Please design the end support of a wooden step stool; we need 400 a year. Heights are from the floor, distances from the vertical centreline.

The top's underside rests on it at 256 mm. The top is 214 mm deep and its depth changes about 2 mm a year. Two 6 mm pins reach 18 mm down from it, 72.4 mm either side and 9.5 mm out from the support's inner face.

Five bars enter the inner face with tongues 8 thick, 38 high and 12 mm long. Their centres are at 102.2 out, 227.4 up, and 137.2 out, 29.1 up, on both sides, leaning inwards 10°, with the tongues cut level at top and bottom; and one upright at 0, 98. The leaning bars are 19 mm thick, and their outer faces should run flush with the support.

One side may carry 1,200 N. The feet must reach at least 40 mm beyond the top, front and back. Leave a hand opening 80 wide and 60 high under the top.

Two legs and a cross piece in one H-shaped outline give the feet, the tie and the hand opening. I cut it from an edge-glued pine panel, 19 mm thick, with the grain upright, so that it swells in depth with the top.

The legs follow the bars' 10° and reach 45 mm beyond the top. At 69 mm wide, head and foot overlap by 24 mm in plan, which keeps the spreading force small. The 76 mm cross piece takes it.

The opening is 128 mm high, but only 76 mm wide right under the top. It reaches 80 mm at 12 mm further down, so that target is missed there.

A router cuts all five mortises from the inner face, 0.2 mm oversize and 13 mm deep, which leaves 6 mm of wood outside. Drilled corner reliefs admit square tongues. The pin holes are 19 mm deep, with room for glue. Outer edges are rounded to 1.5 mm, except at the heads, where the top sits.

The model, in OpenSCAD:

```openscad
/* End frame. Two legs and their cross piece, grain upright. The inner face is y = 0. */

$fn = 96;

BOARD = 19;
HEIGHT = 275;
BASE_DEPTH = 304;
SPLAY = 10;                 // of the legs, from upright
EASE = 1.5;                 // on tread, outer faces of the frames and free edges of the rails; other edges are sanded, drawn sharp
LEG_W = 69;
CROSS_LOW = 52;             // underside of the cross piece
CROSS_HIGH = 128;
CORNER_R = 3;               // inside corners keep the cutter's radius
SIDE_RAIL_H = 53;           // along the slope; one section for aprons and floor rails
FLOOR_GAP = 0.5;            // the stool stands on its feet, and a trodden floor rail settles on the floor
STRETCHER_H = 60;           // flush with the top of the cross piece
TENON_T = 8;                // tenons on both ends of every rail
TENON_W = 38;
TENON_L = 12;
TENON_PLAY = 0.2;           // glue line, both sides together
EDGE_SHOULDER = 10;         // from a side rail's tenon to the edge that meets top or floor
RELIEF_D = 4;               // in the corners of a mortise, for the square tenon
DOWEL_D = 6;                // a fluted beech dowel in the head of each leg locates the top
DOWEL_L = 30;
DOWEL_IN_TOP = 12;
GLUE_ROOM = 1;              // under the end of a tenon or dowel
SLOPE = tan(SPLAY);
UPRIGHT = cos(SPLAY);
LEG_H = HEIGHT - BOARD;
TOP_DEPTH = BASE_DEPTH - 2 * LEG_H * SLOPE;
TENON_Z = SIDE_RAIL_H / 2 - EDGE_SHOULDER - TENON_W / 2;
MORTISE_DEPTH = TENON_L + GLUE_ROOM;
HEAD_HOLE = DOWEL_L - DOWEL_IN_TOP + GLUE_ROOM;

EASE_STEP = 7.5;            // degrees per facet of an eased edge
RUN_OUT = 15;               // of the openings, past head and feet
EPS = 0.1;

// How far the outer edge of a leg is from the middle, at height z.
function leg_x(z) = BASE_DEPTH / 2 - z * SLOPE;

// Corners of the section of a rail or tenon, whose two edges rise by slope across it.
function strip(thick, height, slope = 0, middle = 0) =
    let (x = thick / 2, z = height / 2)
    [for (p = [[-x, -z], [x, -z], [x, z], [-x, z]]) [p[0], middle + p[1] + p[0] * slope]];

// An eased edge at angle a of its arc: distance from the inner face, and inset.
function ease_height(a) = BOARD - EASE + EASE * sin(a);
function ease_inset(a) = EASE * (1 - cos(a));

// A side rail that is flush with the front slope, its middle at height z.
module side_rail_place(z, turn) {
    translate([-leg_x(z) + BOARD / 2 / UPRIGHT, z])
        rotate(-SPLAY - turn)
            children();
}

// Outer edges of legs and feet, inset all round except at the head.
module envelope(inset) {
    foot = leg_x(inset) - inset / UPRIGHT;
    head = leg_x(LEG_H) - inset / UPRIGHT;
    polygon([[-foot, inset], [foot, inset], [head, LEG_H], [-head, LEG_H]]);
}

// Space between the legs, from the cross piece at height z to beyond their end.
module opening(z, end, inset = 0) {
    near = leg_x(z) - LEG_W;
    far = leg_x(end) - LEG_W;
    offset(r = CORNER_R + inset)
        offset(delta = -CORNER_R)
            polygon([[-near, z], [near, z], [far, end], [-far, end]]);
}

module eased_envelope() {
    hull()
        for (a = [0 : EASE_STEP : 90])
            linear_extrude(ease_height(a))
                envelope(ease_inset(a));
}

module eased_opening(z, end) {
    translate([0, 0, -EPS])
        linear_extrude(BOARD + 2 * EPS)
            opening(z, end);
    // Flare towards the outer face
    for (a = [0 : EASE_STEP : 90 - EASE_STEP])
        hull()
            for (b = [a, a + EASE_STEP])
                translate([0, 0, ease_height(b)])
                    linear_extrude(BOARD + EPS - ease_height(b))
                        opening(z, end, ease_inset(b));
}

module mortise(slope = 0, middle = 0) {
    polygon(strip(TENON_T + TENON_PLAY, TENON_W + TENON_PLAY, slope, middle));
    for (p = strip(TENON_T - RELIEF_D / 2, TENON_W - RELIEF_D / 2, slope, middle))
        translate(p)
            circle(d = RELIEF_D);
}

module mortises() {
    for (side = [0, 1])
        mirror([side, 0, 0]) {
            // Apron
            side_rail_place(LEG_H - SIDE_RAIL_H / 2 * UPRIGHT, 0)
                mortise(SLOPE, TENON_Z);
            // Floor rail
            side_rail_place(FLOOR_GAP + SIDE_RAIL_H / 2 * UPRIGHT, 180)
                mortise(SLOPE, TENON_Z);
        }
    // Stretcher
    translate([0, CROSS_HIGH - STRETCHER_H / 2])
        mortise();
}

// Cut from a panel of edge-glued boards, which is drawn as one solid
module frame() {
    difference() {
        rotate([90, 0, 0])
            difference() {
                eased_envelope();
                eased_opening(CROSS_HIGH, LEG_H + RUN_OUT);
                eased_opening(CROSS_LOW, -RUN_OUT);

                // Mortises for the rails
                translate([0, 0, -EPS])
                    linear_extrude(MORTISE_DEPTH + EPS)
                        mortises();
            }

        // Dowel holes for the top
        for (side = [-1, 1])
            translate([side * (TOP_DEPTH - LEG_W) / 2, -BOARD / 2, LEG_H - HEAD_HOLE])
                cylinder(d = DOWEL_D, h = HEAD_HOLE + EPS);
    }
}

frame();
```
